On the left of a toy tank's roof sits a dummy weapon pod, purely for looks, in a metallic colour. Datum: the tank's middle, x rearward, y to the right, z up, in mm.

It stands on a flat deck at z = 57. The deck has two round recesses, 3.4 across and 1.4 deep, at x = 3.5 and 17.9, y = -18.3. A 2 mm hole runs on down through each, and can be reached from a surface at z = 52.5.

Sound comes out of holes in the deck just inboard, so stay outside y = -13.5. A wing borders the place behind x = 23.4 and, from x = 6 rearward, outside y = -23.1. Nothing may rise above z = 75, since the lid of the charging pod shuts over the tank, with its inside at z = 76.

Children will grip it: it should take a pull of 70 N. 100,000 are needed a year.

Since no fastening should show, the pod is held from below. Two spigots, 3.2 mm across and 1.2 long, drop into the deck's recesses and place it. A 1.7 x 8 mm screw in each reaches z = 60.5, which is 4.7 mm into the pod. Whether the two hold 70 N is to be tested.

It is moulded in ABS and painted for the metallic look. The foot runs from x = -8.8 to 23 and y = -14.1 to -22.8, which keeps off the sound holes and the wing. The top rises toward the rear and carries three round studs, 5.5 mm across. The front and rear studs stand over the screws, so the pilot holes end under solid plastic.

Between the screws, and in front and behind, the block is hollowed from below to avoid sink marks, with 1.5 mm left under the top over most of its length.

CAD program (CadQuery, mm):

```python
"""Left side pod."""

import math
import cadquery as cq

WALL = 1.5
DRAFT = 1  # degrees
TRIM_PILOT = 1.35
SPIGOT_D = 3.2
SPIGOT = 1.2
DECK_Z = 57
GUN_Y, GUN_STUDS = 18.3, [3.5 + 7.2 * k for k in range(3)]
GUN_FOOT = [(-8.8, 14.1), (23, 14.1), (23, 22.8), (-3.6, 22.8)]
GUN_TOP = [(-1.2, 15.2), (21.5, 15.2), (21.5, 21.7), (1, 21.7)]
GUN_Z, GUN_SLOPE = 61.5, 0.19  # its top at x = 0, and its rise
GUN_SCREWS = [(GUN_STUDS[0], GUN_Y), (GUN_STUDS[2], GUN_Y)]


def tan(degrees):
    return math.tan(math.radians(degrees))


def oblong(x0, x1, y0, y1):
    return [(x0, y0), (x1, y0), (x1, y1), (x0, y1)]


def grown(points, by):
    """The counterclockwise outline moved outward, with sharp corners."""
    corners = [cq.Vector(*p) for p in points]
    out, count = [], len(corners)
    for k, p in enumerate(corners):
        sides = (p - corners[k - 1], corners[(k + 1) % count] - p)
        a, b = [cq.Vector(s.y, -s.x).normalized() for s in sides]
        q = p + (a + b) * (by / (1 + a.dot(b)))
        out.append((q.x, q.y))
    return out


def skin(*sections):
    """A solid with straight sides through sections of corner points."""
    wires = [cq.Wire.makePolygon([cq.Vector(*p) for p in s], close=True) for s in sections]
    return cq.Workplane(obj=cq.Solid.makeLoft(wires, True))


def turned(profile):
    """A solid of revolution about z, from (radius, z) corners."""
    return cq.Workplane("XZ").polyline(profile).close().revolve(360, (0, 0, 0), (0, 1, 0))


def peg(x, y, z0, z1, d, lead=0.3):
    """It hangs from z0 down to its chamfered end."""
    end = d / 2 - (z0 - z1) * tan(0.5)
    return turned([(0, z0), (d / 2, z0), (end, z1 + lead), (end - lead, z1), (0, z1)]).translate((x, y, 0))


def pilot(x, y, z0, z1, lead=0.25):
    """A trim screw's hole, from its lead-in at z0 up to z1."""
    r = TRIM_PILOT / 2
    return turned([(0, z0), (r + lead, z0), (r, z0 + lead), (r - (z1 - z0) * tan(0.5), z1), (0, z1)]).translate((x, y, 0))


def top(x):
    return GUN_Z + GUN_SLOPE * x


def make_right_side_pod():
    pod = skin(
        [(*p, DECK_Z) for p in GUN_FOOT],
        [(*p, DECK_Z + 0.9) for p in grown(GUN_FOOT, -0.1)],
        [(x, y, top(x)) for x, y in GUN_TOP],
    )
    pod = pod.union(skin([(-5.6, 16, 57), (-2.6, 21, 57), (-1, 18, 57)], [(-5.4, 16.1, 59.4), (-2.5, 20.8, 59.2), (-1.1, 18, 61.5)]))  # the shield on its nose

    stud = turned([(0, -1), (2.75, -1), (2.7, 1.2), (2.4, 1.9), (1.7, 2.2), (1.1, 3.3), (0.5, 3.7), (0, 3.7)])
    for x in GUN_STUDS:
        pod = pod.union(stud.translate((x, GUN_Y, top(x))))

    for x0, x1 in ((GUN_STUDS[0] + 2, GUN_STUDS[2] - 2), (-2.2, GUN_STUDS[0] - 2)):
        room = oblong(x0, x1, 16.2, 20.6)
        pod = pod.cut(
            skin(
                [(*p, DECK_Z) for p in room],
                [(x, y, top(x) - (WALL if x > 0 else 3.3)) for x, y in grown(room, -0.25)],
            )
        )

    for x, y in GUN_SCREWS:
        pod = pod.union(peg(x, y, DECK_Z, DECK_Z - SPIGOT, SPIGOT_D))
    for x, y in GUN_SCREWS:
        pod = pod.cut(pilot(x, y, DECK_Z - SPIGOT, top(x)))

    end_room = (
        cq.Workplane("XY", origin=(0, 0, DECK_Z))
        .polyline(oblong(GUN_STUDS[2] + 1.8, 21.2, 16.2, 20.6))
        .close()
        .extrude(top(20) - WALL - DECK_Z, taper=DRAFT)
    )
    return pod.cut(end_room)


result = make_right_side_pod().mirror("XZ")
```
